A polisher's pad unit, about 0.31 kg, hangs on a ball bearing whose inner ring must be clamped from below, and whoever changes the pad removes this clamp with a screwdriver. From the ring's lower face, 25 mm inside and 30 mm outside, a steel hexagon 21 mm across flats, its corners rounded to 3 mm and so 23.3 mm across, projects 6 mm down on the same axis, with two M3 threads 7 mm deep in its end, 7.5 mm either side of centre. The outer ring starts at 37 mm diameter and turns independently, access is through a 38 mm hole in the plate and a 45 mm hole in the foam, and no hard part may come lower than 17 mm below the ring. The clamp turns at up to 3,550 rpm, sees part of a 9 N m tilting moment, and is made 60,000 times a year.

The clamp must press on the ring, not on the hexagon, so I make a cup that passes over the hexagon and bears on its rim. The rim is 29.5 mm outside and 25.3 mm inside, which keeps it on the inner ring and well clear of the outer one. Inside, the floor lies 6.3 mm down. The 0.3 mm left under the hexagon means that the screws always load the rim, even when the bearing is a little narrow.

Zinc die casting gives this shape with its two 3.3 mm holes cored, and needs only tumbling afterwards. The bore tapers 4° to leave the core and still clears the hexagon's corners. A 3 mm floor carries the screw heads; M3 × 8 screws then reach 4.7 mm into the steel. The whole cup is 9.3 mm deep, and its lower edge is rounded to 1.5 mm.

CAD program (CadQuery, mm):

```python
"""Securing cap."""

import cadquery as cq

DRAFT = 1
BEARING_BORE = 25
INNER_LAND = 29.5
HEX_H = 6
CAP_T = 3
CAP_GAP = 0.3
CAP_SCREWS = [(0, 7.5), (0, -7.5)]

DEPTH = HEX_H + CAP_GAP
HEIGHT = DEPTH + CAP_T


def cap_form():
    return (
        cq.Workplane("XY")
        .circle(INNER_LAND / 2)
        .extrude(-HEIGHT, taper=DRAFT)
        .faces("<Z")
        .edges()
        .fillet(1.5)
    )


pocket = (
    cq.Workplane("XY")
    .circle((BEARING_BORE + 0.3) / 2)
    .extrude(-DEPTH, taper=4)
    .faces("<Z")
    .edges()
    .fillet(0.5)
)

screw_holes = (
    cq.Workplane("XY", origin=(0, 0, -HEIGHT))
    .pushPoints(CAP_SCREWS)
    .circle(3.3 / 2)
    .extrude(HEIGHT, taper=-4)
)

result = cap_form().cut(pocket).cut(screw_holes)
```
